Bottom of a welded control cabinet that stands on a machine's steel deck; 100 a year.

Datum: the outer front corner of the right side wall, seen from the door; x to the rear, y to the left, mm.

- The side walls' inner faces are at y 2 and 703. Their folded lips, 25 mm wide, lie at x 0 to 2 in front and x 380 to 382 at the rear.
- An upright plate with the drives stands on the floor at x 377 to 380. The whole cabinet weighs 80 kg.
- M8 screws into the deck: x 75 and 305, y 70 and 635.
- Cables with plugs up to 22 mm rise from M25 glands in the deck: x 155, 200, 245, 290 at y 145; x 200, 245, 290 at y 305; and x 165, y 655.
- An earth stud with its ring lug stands on the deck at x 75, y 355.
- Holes in deck and floor may be 2 mm out of line.

The deck below carries the weight and holds the glands, so this sheet only has to tie the walls together and let things through. I use flat DC01, laser-cut to 378 × 701 mm so that it fits inside walls and lips and squares the cabinet for welding. It is powder-coated with the cabinet.

At 3 mm it is stiff enough to be clamped by four M8 screws, and to take the weld of the drive plate at its rear edge. The usual 9 mm holes would leave these screws only 0.5 mm all round, so with deck and floor 2 mm out of line the screws would miss their threads. These four holes are therefore 13 mm, which leaves 2.5 mm all round, and each screw gets a washer 24 mm wide and 2 mm thick to bridge its hole. Through washer and sheet, a screw 12 mm long still reaches 7 mm into the deck.

The cable holes are 30 mm. That is 2.5 mm more than the gland's thread all round, so a 2 mm misfit never brings an edge in front of a plug. At the closest spacing, 45 mm, 15 mm of sheet remains between holes. The earth stud gets the same hole, so its lug clamps on the deck and not on this sheet.

CAD program (CadQuery, mm):

```python
"""Cabinet floor. The brief's datum lies at x 395, y 945 here; the sheet's underside is z 0."""

import cadquery as cq


def grid(xs, ys):
    return [(x, y) for x in xs for y in ys]


GLAND = 25
ARM_GLAND_X = (550, 595, 640, 685, 730)
MAINS_X = 560
SKIN = 2

CABINET_X = (375, 900)
CABINET_Y = (945, 1650)
CABINET_PLATE = 3
DOOR_DEPTH = 16
DOOR_GAP = 4
HOOD_SEAM = 752
HOOD_LAP = 25
WALL_X = (CABINET_X[0] + DOOR_DEPTH + DOOR_GAP, HOOD_SEAM + HOOD_LAP)
SCREW_HOLE = 13  # deck and floor may be 2 out of line; a washer 24 wide and 2 thick bridges each hole
CABINET_SCREWS = grid((470, 700), (CABINET_Y[0] + 70, CABINET_Y[1] - 70))
CABINET_GLANDS = [*grid(ARM_GLAND_X[:4], [1090]), *grid(ARM_GLAND_X[1:4], [1250]), (MAINS_X, 1600)]  # the arm's four; the bench's valves, dump valve and earth; mains
SKID_EARTH = (470, 1300)

result = (
    cq.Workplane("XY")
    .box(WALL_X[1] - WALL_X[0] - 2 * SKIN, CABINET_Y[1] - CABINET_Y[0] - 2 * SKIN, CABINET_PLATE, centered=False)
    .translate((WALL_X[0] + SKIN, CABINET_Y[0] + SKIN, 0))
    .edges("|Z")
    .fillet(4)
    .faces(">Z")
    .workplane(origin=(0, 0, 0))
    .pushPoints(CABINET_SCREWS)
    .hole(SCREW_HOLE)
    .faces(">Z")
    .workplane(origin=(0, 0, 0))
    .pushPoints([*CABINET_GLANDS, SKID_EARTH])
    .hole(GLAND + 5)
)
```
